Please design the seal between a cast-iron gear housing and its steel floor cover. The housing holds 0.15 litre of mineral gear oil, standing less than 30 mm above the joint, at no pressure and at room to hand-warm temperature.

The housing has a groove for the seal, 4 mm wide and 1.6 mm deep. The groove's centre line is a rounded rectangle, 101 × 37 mm with R11.5 corners, around a 94 × 30 mm window. The cover is flat there and is screwed down until it lies on the iron, so the groove alone sets the seal's height when closed. The cover comes off for inspection of the cam, and the seal should come away in one piece. Yearly need: 200.

Since the cover closes metal to metal, the seal's thickness decides the squeeze. A 2 mm sheet in a 1.6 mm groove is squeezed by 0.4 mm, or 20%, enough for oil without pressure.

Rubber keeps its volume, so the band must be narrower than the groove. At 2.5 mm wide its section is 5.0 mm², against 6.4 mm² in the groove: it fills 78% and the cover can still reach the iron.

The band follows the groove's centre line, so it measures 103.5 × 39.5 mm outside and 98.5 × 34.5 mm inside. NBR stands mineral oil. I cut it by laser from sheet as one closed ring. That needs no mould at 200 a year, and there is no joint to leak.

The part in CadQuery (millimetres):

```python
"""Cover gasket."""

import cadquery as cq

WINDOW_L, WINDOW_W, WINDOW_R = 94, 30, 8
GASKET_W, GASKET_T, GASKET_AT = 2.5, 2, 3.5  # its middle lies so far from the window


def window_block(wider=0):
    return (
        cq.Workplane("XY")
        .rect(WINDOW_L + 2 * wider, WINDOW_W + 2 * wider)
        .extrude(GASKET_T)
        .edges("|Z")
        .fillet(WINDOW_R + wider)
    )


def gasket_band(width):
    return window_block(GASKET_AT + width / 2).cut(window_block(GASKET_AT - width / 2))


result = gasket_band(GASKET_W)
```
